This part joins a monitor's column to its swivelling foot and gives the stand low weight. Take the swivel axis and the desk as datum, y forward. Pads on a 125 mm radius carry it at 4.5 mm height and slide on it. The column's foot, 88 x 31 mm, stands at 11.5 mm height and has four M5 threads at y -57, x ±11 and ±33; their screws come from below with heads 9.5 mm across and 2.75 mm high, each with an 8 x 0.5 mm retaining washer. An M5 shoulder screw seats on the axis at 6.5 mm height. The turntable's top is at 3.5 mm, with a 20 mm wide hub up to 5.5 mm on the axis and, for a stop, an 8.6 mm wide arc slot at radius 40 mm, centred on +x. A cover, 348 x 272 mm inside, rests on the part at 8.5 mm, is hollow up to 11.7 mm round the foot and over the axis, and sends 6 mm posts through it at x ±155, y -120 and 10. The column leans on it with 20 N·m forward; 60,000 a year.

The heights leave 4 mm between pads and cover, and I fill them with galvanised steel: 346 x 270 mm weighs 2.9 kg, low down where it helps against tipping. Seat, hub and stop are pressed from the same sheet. A seat with a flat top of 96 x 40 mm is raised 3 mm for the foot, so the screw heads below it stay 0.25 mm above the sliding face. Its 5.5 mm holes give the screws float, and countersinks on top hold the retaining washers. If only the seat's 102 mm width carried the 20 N·m, the stress would be 74 MPa in the flat sheet and 147 MPa in the seat's 45° walls, which are only 2.8 mm thick; such sheet commonly yields above 200 MPa. A hub raised 2 mm is tapped M5 for the shoulder screw. The swivel stop is an 8 mm lug, half-sheared 1.8 mm down, which enters the slot by 0.8 mm. Holes of 6.6 mm pass the cover's posts.

The part in CadQuery (millimetres):

```python
"""Base plate. Its sliding face is z = 0, 4.5 mm above the desk; x and y are from the swivel axis."""

import cadquery as cq

WALL = 2
BOSS = 6
CLEAR_5 = 5.5


def pair(x, y):
    return [(-x, y), (x, y)]


FOOT_XS = (-33, -11, 11, 33)
BASE_W = 352
BASE_D = 276
SOLE_T = 4
SEAT = (96, 40, 8)
SEAT_H = 3
SEAT_Y = -57
BASE_SCREWS = pair(155, -120) + pair(155, 10)
SWIVEL_R = 40
LUG_D = 8
LUG_H = 1.8
HUB_DS = (16, 22)
HUB_H = 2
KEEPER_SINK = 10
FOOT_SCREWS = [(x, SEAT_Y) for x in FOOT_XS]

plate = (
    cq.Workplane("XY")
    .box(BASE_W - 2 * WALL - 2, BASE_D - 2 * WALL - 2, SOLE_T, centered=(True, True, False))
    .edges("|Z")
    .fillet(4)
    .faces(">Z")
    .workplane(origin=(0, 0, 0))
    .pushPoints(BASE_SCREWS)
    .hole(BOSS + 0.6)
)

w, d, r = SEAT
outline = cq.Sketch().rect(w + 2 * SEAT_H, d + 2 * SEAT_H).vertices().fillet(r + SEAT_H)
seat = cq.Workplane("XY", origin=(0, SEAT_Y, 0)).placeSketch(outline).extrude(SEAT_H, taper=45)
plate = plate.union(seat.translate((0, 0, SOLE_T))).cut(seat)

# the screws' keepers lie in the countersinks
plate = (
    plate.faces(">Z")
    .workplane(origin=(0, 0, 0))
    .pushPoints(FOOT_SCREWS)
    .cskHole(CLEAR_5, KEEPER_SINK, 90)
)

hub = cq.Workplane("XY").circle(HUB_DS[1] / 2 + HUB_H).extrude(HUB_H, taper=45)
plate = plate.union(hub.translate((0, 0, SOLE_T))).cut(hub)
plate = plate.cut(cq.Workplane("XY").circle(5 / 2).extrude(SOLE_T + HUB_H))

# half-sheared stop of the swivel
lug = cq.Workplane("XY").center(SWIVEL_R, 0).circle(LUG_D / 2).extrude(-LUG_H)
plate = plate.union(lug).cut(lug.translate((0, 0, SOLE_T)))

result = plate
```
